Blast air reaches a sliding nozzle arm through a rubber hose, and the arm's drive plate is fastened at the same place. One part must do both. Datum: the drive plate's front face, on the arm's axis.

- Hose: 25 mm bore, pushed on from behind and clamped; air at 0.8 MPa. The passage must not be narrower than the nozzle's mouth, 303 mm².
- Drive plate: 7.94 mm thick, with a 30.5 mm hole. An M30 × 1.5 nut, 9 mm thick, holds it from behind.
- The arm's end is closed by a 4.76 mm mild steel plate with a 26.2 mm hole. Its rear face lies 5 mm in front of the datum.
- The drive pushes or pulls with up to 620 N, 90 mm off the axis.
- The joint to the arm must be permanent and airtight.
- Quantity: 300 a year.

All the features are round and share one axis, so the part is turned from bar. S235 allows it to be welded to the arm's end plate.

From the front, a 26 mm seat 10 mm long passes through the end plate and stands 5.2 mm inside for a fillet weld. A 36 mm collar, 5 mm thick, fills the gap to the drive plate, and the nut clamps the plate against it. The M30 × 1.5 thread is 20 mm long, enough for 7.94 mm of plate and 9 mm of nut. Behind it, a 25 mm spigot with a 27 mm barb holds the hose; its end tapers to 24 mm to start the hose.

The 20 mm bore gives 314 mm², just above the nozzle's mouth. The offset drive bends the seat with 620 × 0.09 = 56 N m: over 1,120 mm³ that is 50 MPa.

The part in OpenSCAD (millimetres):

```openscad
// Hose tail. The nut clamps the drive plate on the tail's own collar; the seat stands through the end plate for a fillet weld inside.

$fn = 96;

tail_thread = 30;
tail_thread_l = 20;
tail_barb = 25;  // for 25 mm hose
tail_l = 52;
tail_bore = 20;
tail_collar_d = 36;
tail_collar = 5;
tail_seat = 26;
tail_seat_l = 10;
rim = 1;  // chamfer on the thread and seat ends

barb = tail_barb / 2;
thread = tail_thread / 2;
seat = tail_seat / 2;
collar = tail_collar_d / 2;
bore = tail_bore / 2;
end = -tail_collar - tail_seat_l;

// Half section (radius, z), from the bore outwards
rotate_extrude()
    polygon([
        [bore, end],
        [seat - rim, end],
        [seat, end + rim],
        [seat, -tail_collar],
        [collar, -tail_collar],
        [collar, 0],
        [thread, 0],
        [thread, tail_thread_l - rim],
        [thread - rim, tail_thread_l],
        [barb, tail_thread_l],
        [barb, tail_l - 8],
        [barb + 1, tail_l - 8],
        [barb + 1, tail_l - 6],
        [barb - 0.5, tail_l],
        [bore, tail_l]
    ]);
```
